This case joins a manipulator's wrist pitch to its yaw. Datum: yaw axis, mid-height; x points to the pitch axis at x 133, whose actuator sweeps to x 76; z lies along the yaw axis.

Inside, a vane sweeps 90 mm diameter over 54 mm at 207 bar. A 114 mm cap closes each end, with an 11 mm spigot and 18 M5 screws on a 101 mm circle. A dam lies toward x.

Two pitch ears, 98 mm apart, reach in to x 36 and bring 760 N m. Each has M6 screws at x 43 and 56, z ±11, and 10 mm dowels at x 49.5, z ±23.

The ear at y +49 has eight passages at x 66, z −24.5 to 24.5, pitch 7. The top two feed this actuator. The others (wires at z 10.5, oil below) continue to a block under the case at z −38, x 66, y 0 to 35, held by M4 screws at y ±43.5. No outside hoses. Four a year.

The case has to be actuator, bracket and manifold at once. I mill it from one block of titanium grade 2, so no oil way crosses a joint inside it.

The drum is 114 mm across and 76 mm high. Its 12 mm wall sees 20.7 × (57² + 45²) / (57² − 45²) = 89 MPa away from its holes, against a yield of 275. A tang 98 mm wide fills the space between the ears and ends at x 74.5, which leaves 1.5 mm to the pitch actuator. If each ear brings half the torque, its dowels, 46 mm apart, carry 380 / 0.046 = 8.3 kN each.

All passages are straight drillings. Six run in from the ear's face, each 7 mm deeper than the last, and meet a drilling from below, so these need no plugs. The wires get 4.8 mm and then 4.5, the oil 4 and then 3.5. The other two meet drillings from the tang's end that open on either side of the dam. One of them crosses the full width. Three ball plugs close the open ends.

The model, in FreeCAD:

```python
"""Yaw housing."""

import math
import FreeCAD as App
import Part
from FreeCAD import Vector

SCREWS = {4: (0.7, 3.3), 5: (0.8, 4.2), 6: (1, 5)}  # pitch, tapping drill
KNUCKLE = 133


class SMALL:
    d = 114
    bore = 90
    chamber = 54
    spigot = 11
    flange = 10
    hub = 39
    screw = 5
    circle = 101


EAR_GAP = 1


class LEAD_IN:  # the tapers that seals are pushed past, and their lengths
    angle = 20
    bore = 2.5


OIL_PLUGS = {5: 5.5}  # ball expanders, each set on the step of a reamed seat: diameter, length


class VANE:
    screws = 18  # 207 bar lifts a cap with up to 112 kN


class WRIST_EAR:
    screws = [(x, y) for x in (77, 90) for y in (-11, 11)]
    dowels = [(83.5, -23), (83.5, 23)]


class LANES:
    count = 8
    pitch = 7
    row = 67
    oil = (4, 3.5)
    wire = (4.8, 4.5)
    overrun = 3
    yaw = 32
    wires = 5


class FEED_BLOCK:
    screws = 43.5


X, Y, Z = Vector(1, 0, 0), Vector(0, 1, 0), Vector(0, 0, 1)


def polar(radius, angle, centre=(0, 0)):
    return centre[0] + radius * math.cos(math.radians(angle)), centre[1] + radius * math.sin(math.radians(angle))


def circle_of(d, count, z):
    return [(*polar(d / 2, 180 / count + 360 * k / count), z) for k in range(count)]


def level(points, z):
    return [(x, y, z) for x, y in points]


def holes(shape, points, way, d, depth):
    return shape.cut([Part.makeCylinder(d / 2, depth, Vector(*point), way) for point in points])


def tapped(shape, points, way, d, depth):
    shape = holes(shape, points, way, d, depth)
    return holes(shape, points, way, SCREWS[d][1], depth + 2.5 * SCREWS[d][0])


def lead_in(shape, point, way, d, long):
    return shape.cut(Part.makeCone(d / 2 + lead_rise(long), d / 2, long, Vector(*point), way))


def lead_rise(long):
    return long * math.tan(math.radians(LEAD_IN.angle))


def plug_seats(shape, points, way, d):
    return holes(shape, points, way, d, OIL_PLUGS[d])


def half_housing(size):
    return size.chamber / 2 + size.spigot


def half_joint(size):
    """From the actuator's middle to the inside of an ear."""
    return half_housing(size) + size.flange + EAR_GAP


def drum_plan(radius, tang, width, z):
    """A disc with a tang toward +x, its outer corners rounded and its roots filleted."""
    corner, root = 3, 12
    y = width / 2
    centre = (math.sqrt((radius + root) ** 2 - (y + root) ** 2), y + root)
    angle = math.degrees(math.atan2(centre[1], centre[0]))
    outline = [
        polar(radius, angle),
        polar(root, (angle + 450) / 2, centre),
        (centre[0], y),
        (tang - corner, y),
        polar(corner, 45, (tang - corner, y - corner)),
        (tang, y - corner),
    ]
    upper = [Vector(px, py, z) for px, py in outline]
    lower = [Vector(px, -py, z) for px, py in outline]
    curves = [
        Part.Arc(lower[0], lower[1], lower[2]),
        Part.LineSegment(lower[2], lower[3]),
        Part.Arc(lower[3], lower[4], lower[5]),
        Part.LineSegment(lower[5], upper[5]),
        Part.Arc(upper[5], upper[4], upper[3]),
        Part.LineSegment(upper[3], upper[2]),
        Part.Arc(upper[2], upper[1], upper[0]),
        Part.Arc(upper[0], Vector(-radius, 0, z), lower[0]),
    ]
    return Part.Face(Part.Wire([curve.toShape() for curve in curves]))


def vane_drum(size, tang, width):
    """A bored drum with a tang toward +x, tapped for its two caps."""
    half = half_housing(size)
    drum = drum_plan(size.d / 2, tang, width, -half).extrude(Z * (2 * half))
    drum = holes(drum, [(0, 0, half)], Z * -1, size.bore, 2 * half)
    for side in (-1, 1):
        way = Z * -side
        drum = tapped(drum, circle_of(size.circle, VANE.screws, side * half), way, size.screw, 2 * size.screw + 3)
        drum = lead_in(drum, (0, 0, side * half), way, size.bore, LEAD_IN.bore)
    return drum


def lane(k):
    """How far lane k lies from a ported ear's middle."""
    return LANES.pitch * (k - (LANES.count - 1) / 2)


def lane_drills(k):
    return LANES.wire if k == LANES.wires else LANES.oil


def elbow_way(shape, start, corner, end, k):
    """Two drillings of lane k that meet at a corner, and need no plug."""
    for mouth, d, overrun in zip((start, end), lane_drills(k), (LANES.overrun, 0)):
        way = Vector(*corner) - Vector(*mouth)
        shape = holes(shape, [mouth], way, d, way.Length + overrun)
    return shape


YAW_TANG = KNUCKLE - SMALL.d / 2 - 1.5
YAW_ROW = KNUCKLE - LANES.row
FEED_LANES = [(LANES.pitch * (LANES.wires - k), k) for k in range(LANES.wires + 1)]
YAW_WAYS = [(YAW_TANG, side * LANES.yaw, lane(k)) for side, k in ((1, LANES.count - 2), (-1, LANES.count - 1))]
YAW_CROSSING = (YAW_ROW, -half_joint(SMALL), lane(LANES.count - 1))
FEED_SCREWS = [(YAW_ROW, side * FEED_BLOCK.screws) for side in (-1, 1)]


def make_yaw_housing():
    half, face = half_joint(SMALL), half_housing(SMALL)
    piece = vane_drum(SMALL, YAW_TANG, 2 * half)
    for side in (-1, 1):
        way = Y * -side
        piece = tapped(piece, [(KNUCKLE - x, side * half, z) for x, z in WRIST_EAR.screws], way, 6, 12)
        piece = holes(piece, [(KNUCKLE - x, side * half, z) for x, z in WRIST_EAR.dowels], way, 10, 12)
    for y, k in FEED_LANES:
        piece = elbow_way(piece, (YAW_ROW, half, lane(k)), (YAW_ROW, y, lane(k)), (YAW_ROW, y, -face), k)
    piece = holes(piece, [(YAW_ROW, half, YAW_WAYS[0][2])], Y * -1, LANES.oil[0], half - LANES.yaw + LANES.overrun)
    piece = holes(piece, [YAW_CROSSING], Y, LANES.oil[0], 2 * half)
    piece = holes(piece, YAW_WAYS, X * -1, LANES.oil[1], YAW_TANG - SMALL.hub / 2)
    piece = plug_seats(piece, YAW_WAYS, X * -1, 5)
    piece = plug_seats(piece, [YAW_CROSSING], Y, 5)
    piece = tapped(piece, level(FEED_SCREWS, -face), Z, 4, 8.5)
    return piece.removeSplitter()


result = make_yaw_housing()
Part.show(result)
```
